- Pumps 93 l/min of filtered pool water at 3000 rpm, for about 0.07 N m. Turns anticlockwise seen from above.
- Datum: the shaft's axis, and the underside of the pump's floor as height 0.
- Water comes from below through a 37.1 mm hole in that floor, which is 2.5 mm thick, and leaves sideways into a spiral. The spiral's wall is nowhere nearer than 20 mm, and its ceiling is at 27.5.
- Motor and impeller are drawn out together, downward through the hole.
- Shaft: 5 mm, with a flat 2 mm from the axis. It ends at 13.5 and has an M3 hole in its end.
- The shaft's two seals sit one above the other in a tower whose top is at −4.7. Grit must be kept off the upper, outer one.
- Chlorinated water, 10 to 35 °C.
- 100,000 a year.

Everything must pass a 37.1 mm hole, so the impeller is 35.6 mm across, with 0.75 mm all round to limit leakage back.

Glass-filled PP is stiff, takes up almost no water and stands chlorine. A usual closed impeller needs a mould with loose cores. Here the lower ring has a bore of 15.3 mm radius and the top disc a radius of only 14.6 mm, so they don't overlap and two halves open straight.

Five backward-curved vanes, 2 mm thick, stand 19.5 mm high above the ring. The free eye, between ring and hub, is π × (15.3² − 5.5²) = 640 mm², so water enters at 2.4 m/s.

The hub's bore has a flat that takes the torque. An M3 screw in a counterbore clamps a 2 mm web onto the shaft's end. The hub runs down to −3.7, 1 mm above the tower, where it covers the outer seal's lip and throws grit outward.

The model, in build123d:

```python
"""Impeller."""

from functools import cache
from math import cos, radians, sin, tan
from build123d import *

DRAFT, FINE = 1.0, 0.6  # degrees: walls; ribs, bosses and bores
CLEAR_SMALL = 3.2
SHOULDER = 121.5
BOX_TOP = 104
MOTOR_PLATE_T = 2
MOTOR_Z = BOX_TOP - MOTOR_PLATE_T
SHAFT_D, SHAFT_L, SHAFT_FLAT = 5, 33, 2  # thick enough for the impeller's M3 screw
SEAL = (12, 4)
SEAL_Z = 108.3
TOWER_TOP = SEAL_Z + 2 * SEAL[1] + 0.5
IMPELLER_R, EYE_R, DISC_R, RING_H, VANE_TOP, DISC_T, VANES, VANE_T = 17.8, 15.3, 14.6, 3, 22.5, 2, 5, 2
HUB_WEB, HUB_END = MOTOR_Z + SHAFT_L - SHOULDER, TOWER_TOP + 1 - SHOULDER
BOTH = (0, 180)


def lean(height, draft=DRAFT):
    return abs(height) * tan(radians(draft))


def turned(*points):
    with BuildPart() as solid:
        with BuildSketch(Plane.XZ):
            Polygon(*points, align=None)
        revolve(axis=Axis.Z)
    return solid.part


def drafted(outline, wide, narrow, draft=DRAFT):
    """A prism with this outline at height `wide`, which tapers toward height `narrow`."""
    solids = []
    for face in outline.faces():
        face = face if face.normal_at().Z > 0 else -face
        solid = Solid.extrude_taper(face, (0, 0, abs(narrow - wide)), draft)
        solids.append(Pos(0, 0, wide) * (solid if narrow > wide else solid.mirror(Plane.XY)))
    return solids[0] if len(solids) == 1 else solids


def peg(d, wide, narrow, draft=FINE):
    return turned((0, wide), (d / 2, wide), (d / 2 - lean(narrow - wide, draft), narrow), (0, narrow))


def rod(d, z0, z1):
    return peg(d, z0, z1, 0)


def across(plane, points, half):
    """A polygon on an upright plane, extruded to both sides."""
    with BuildPart() as solid:
        with BuildSketch(plane):
            Polygon(*points, align=None)
        extrude(amount=half, both=True)
    return solid.part


def around(shape, angles=BOTH):
    return [Rot(0, 0, angle) * shape for angle in angles]


def impeller_eye():
    return turned((0, 0), (EYE_R + 0.1, 0), (EYE_R, RING_H), (DISC_R, VANE_TOP), (0, VANE_TOP))


@cache
def make_impeller():
    """Turns anticlockwise seen from above. Disc and ring don't overlap in plan, so the mould opens straight."""
    polar = lambda r, a: (r * cos(radians(a)), r * sin(radians(a)))
    with BuildSketch() as vane:
        with BuildLine():
            path = ThreePointArc(polar(4.6, -12), polar(11, -36), polar(IMPELLER_R - 1.1, -62))
        SlotArc(path, VANE_T)
    with BuildPart() as impeller:
        add(peg(2 * IMPELLER_R, 0, RING_H, DRAFT))
        add(around(drafted(vane.sketch, RING_H, VANE_TOP, FINE), range(0, 360, 360 // VANES)))
        add(impeller_eye(), mode=Mode.SUBTRACT)
        add(around(drafted(vane.sketch, VANE_TOP, RING_H, FINE) & impeller_eye(), range(0, 360, 360 // VANES)))
        add(rod(2 * DISC_R, VANE_TOP, VANE_TOP + DISC_T))
        # The hub runs down over the outer seal, and throws grit off it
        add(peg(11, VANE_TOP, HUB_END))
        add(peg(SHAFT_D + 0.8, HUB_END, RING_H), mode=Mode.SUBTRACT)
        add(peg(SHAFT_D + 0.2, RING_H, HUB_WEB, 0.55) & across(Plane.XZ, [(-5, RING_H), (SHAFT_FLAT + 0.1, RING_H), (SHAFT_FLAT, HUB_WEB), (-5, HUB_WEB)], 5), mode=Mode.SUBTRACT)
        add([rod(CLEAR_SMALL, HUB_WEB, VANE_TOP), peg(6.8, VANE_TOP + DISC_T, HUB_WEB + 2)], mode=Mode.SUBTRACT)
    return impeller.part


result = make_impeller()
```
